Design the lower half of a single-use, 90 mm laboratory dish that keeps three gel samples apart under one lid. Heights are from the bench, diameters about the dish's axis.

- **Samples:** three equal compartments, each with 16 cm² of floor or more, filled with 5 to 7 ml and holding 10 ml before spilling over. They are read from below and may share air.
- **Lid:** rests at height 14 mm on three pads, each 1.5 mm wide, which span radii 41.8 to 45 mm. Its skirt is 90.0 mm inside at that height and 90.5 mm at its mouth, at height 7 mm. Leave 1 mm a side at the top.
- **Dish below:** a flat top inside a ring, 87.6 mm inside and 0.6 mm high. Leave 0.3 mm a side, and don't let it cling.
- **Loads:** 5 N down, possibly all on one pad; a 5 N pinch on the open wall.
- **Environment:** 4 to 60 °C, 25 kGy, ethanol wipes.

Mass is at most 9.5 g. We need 10 million a year, cheaply.

Three samples without a leak path call for floor, wall and dividers in one piece. I mould it in clear medical polystyrene, which stands the dose and the ethanol.

The lid and the ring below set the outside: 88 mm at the rim and 87.0 mm at the foot. The 2 degree slope between them is also the mould's draft. Wall and floor are 0.75 mm.

The dividers are 7 mm high, so a sector holds about 13 ml. They taper from 0.85 mm at the root to 0.6 mm. A thicker root would sink the floor, which is the window; a faint line may still show.

The wall runs on as a foot ring 0.5 mm high, which keeps the window off the bench. Three notches let air under it, and one hides the gate.

The rim is rounded only inside, which leaves about 0.55 mm of flat. With all the load on one pad it bears 5 / (1.5 × 0.55) = 6 MPa, which is low. The pinch at the open rim needs a test.

The part in CadQuery (millimetres):

```python
"""Base."""

from math import radians, tan
import cadquery as cq

WALL = 0.75
DRAFT = 2
CORNER_R = 0.4
EDGE_R = 0.2
RING_DRAFT = 10  # inner flank of the foot ring, and the ends of its notches
BASE_D = 88
BASE_H = 14
SECTORS = 3
DIVIDER_H = 7
DIVIDER_ROOT = 0.85  # on average as thin as the floor, which would sink under a thicker rib
DIVIDER_DRAFT = 1
DIVIDER_R = 0.25
JUNCTION_R = 0.8
FOOT_H = 0.5
FOOT_W = 0.8
NOTCHES = 3  # let air under a stacked dish, and the first hides the gate
NOTCH_W = 4.5
NOTCH_ANGLE = 108
RING_W = 1
TAPER = tan(radians(DRAFT))
RING_TAPER = tan(radians(RING_DRAFT))
BASE_R = BASE_D / 2
FOOT_R = BASE_R - BASE_H * TAPER
FLOOR = FOOT_H + WALL
FLOOR_R = BASE_R - WALL - (BASE_H - FLOOR) * TAPER


def level(body, z):
    """The edges that lie flat at height z, from the axis outward."""
    centre = cq.Vertex.makeVertex(0, 0, z)
    return (
        body.edges()
        .filter(lambda e: all(abs(p.z - z) < 0.01 for p in (e.startPoint(), e.Center(), e.endPoint())))
        .sort(lambda e: e.distance(centre))
    )


# Floor and wall; the wall runs on as the foot ring, which keeps the floor off the bench
base = (
    cq.Workplane("XZ")
    .polyline([
        (0, FOOT_H), (FOOT_R - FOOT_W - FOOT_H * RING_TAPER, FOOT_H), (FOOT_R - FOOT_W, 0), (FOOT_R, 0),
        (BASE_R, BASE_H), (BASE_R - WALL, BASE_H), (FLOOR_R, FLOOR), (0, FLOOR),
    ])
    .close()
    .revolve(360, (0, 0, 0), (0, 1, 0))
)
base = level(base, 0).add(level(base, FOOT_H)).add(level(base, BASE_H)[:1]).fillet(EDGE_R)
base = level(base, FLOOR).fillet(CORNER_R)

# Air notches in the foot ring, with sloped ends and rounded roots
section = (
    cq.Sketch()
    .trapezoid(NOTCH_W - 2 * FOOT_H * RING_TAPER, FOOT_H, 90 - RING_DRAFT)
    .vertices(">Y")
    .fillet(EDGE_R)
    .reset()
)
notch = cq.Workplane("YZ", origin=(0, 0, FOOT_H / 2)).placeSketch(section).extrude(2 * RING_W, both=True)
notches = (
    cq.Workplane("XY")
    .polarArray(FOOT_R, NOTCH_ANGLE, 360, NOTCHES)
    .eachpoint(lambda loc: notch.val().moved(loc))
)
base = base.cut(notches)

# Dividers, which end inside the wall
divider_l = FLOOR_R + 0.8 * WALL
star = (
    cq.Sketch()
    .parray(divider_l / 2, 0, 360, SECTORS)
    .rect(divider_l, DIVIDER_ROOT)
    .reset()
    .clean()
    .vertices(cq.selectors.BoxSelector((-1, -1, -1), (1, 1, 1)))
    .fillet(JUNCTION_R)
    .reset()
)
dividers = (
    cq.Workplane("XY", origin=(0, 0, FLOOR))
    .placeSketch(star)
    .extrude(DIVIDER_H, taper=DIVIDER_DRAFT)
)
base = base.union(dividers)
base = level(base, FLOOR + DIVIDER_H)[:3 * SECTORS].fillet(DIVIDER_R)  # two sides and a bend to each basin
base = level(base, FLOOR)[:3 * SECTORS].fillet(DIVIDER_R)  # their roots, along the floor and up the wall

result = base
```
